Our calipers press each brake pad with two of these, and there are sixteen on an axle: 24,000 a year.

Measured from the disc's mid-plane, the caliper bore is 44 mm and its floor lies at 66 mm. A square rubber seal sits in the bore from 36 to 40 mm and a wiper from 31.5 to 33.5 mm. With a new pad and the brake off, the pad's steel back is at 28.6 mm. The lining may wear by 9 mm, and the seal must still run on a full diameter then.

Brake fluid, DOT 4, enters through the last 4 mm of the bore's depth or, in the caliper's outer half, through a drilling that opens in the bore's wall from about 55 to 63 mm. It has to get behind the piston even when it is pushed fully home. Pressure reaches 120 bar. The pad side sees heat, road water and salt. The piston goes in from the pad side, through both rubbers, and must not cut them.

A cup, open toward the pad, turned from free-cutting 11SMnPb30 bar and chrome plated. At 24,000 a year the quick-cutting steel pays, and the chrome gives the seal a smooth surface that resists salt.

The diameter is 43.94 mm, for 0.06 mm of play. The full diameter runs back to about 53 mm from the disc's middle. After 9 mm of wear, with the brake on, it still reaches to almost 43 mm, beyond the seal. Behind it a 15° lead, with its edges rounded, opens the wiper and seal gently on assembly.

The closed end steps down to 34 mm and stops 5 mm short of the bore's floor. Only a small stub, 10 mm at its tip, touches the floor, so the fluid's way stays open.

The 32 mm hollow leaves a rim 6 mm thick. It carries 18 kN at 120 bar, about 26 MPa, and offers the pad's heat a narrower path than a solid face.

The part in CadQuery (millimetres):

```python
"""Piston."""

import cadquery as cq

PLAY = 0.06
DISC_T = 24
PISTON_D = 44
BORE_FLOOR = 66
PAD_GAP = 0.6
LINING_T = 11
BACKPLATE_T = 5
LINING_BACK = DISC_T / 2 + PAD_GAP + LINING_T
PAD_BACK = LINING_BACK + BACKPLATE_T


def outline(points):
    """A flat shape through (x, y) or (x, y, corner)."""
    shape = cq.Sketch().polygon([p[:2] for p in [*points, points[0]]])
    for x, y, size in (p for p in points if len(p) == 3):
        shape.reset().vertices(cq.selectors.NearestToPointSelector((x, y, 0)))
        if size > 0:
            shape.fillet(size)
        else:
            shape.chamfer(abs(size))
    return shape.reset()


PISTON_OUTSIDE = [(PISTON_D - PLAY, PAD_BACK, -0.5), (PISTON_D - PLAY, 53, 4), (PISTON_D - 2.2, 57, 0.8), (PISTON_D - 10, 58), (PISTON_D - 10, BORE_FLOOR - 5, -1),
                  (12, BORE_FLOOR - 5), (10, BORE_FLOOR), (0, BORE_FLOOR)]
PISTON_INSIDE = [(32, PAD_BACK), (32, BORE_FLOOR - 14), (0, BORE_FLOOR - 14)]

profile = outline([(d / 2, *rest) for d, *rest in [*PISTON_OUTSIDE, *reversed(PISTON_INSIDE)]])

result = cq.Workplane("XZ").placeSketch(profile).revolve(360, (0, 0, 0), (0, 1, 0))
```
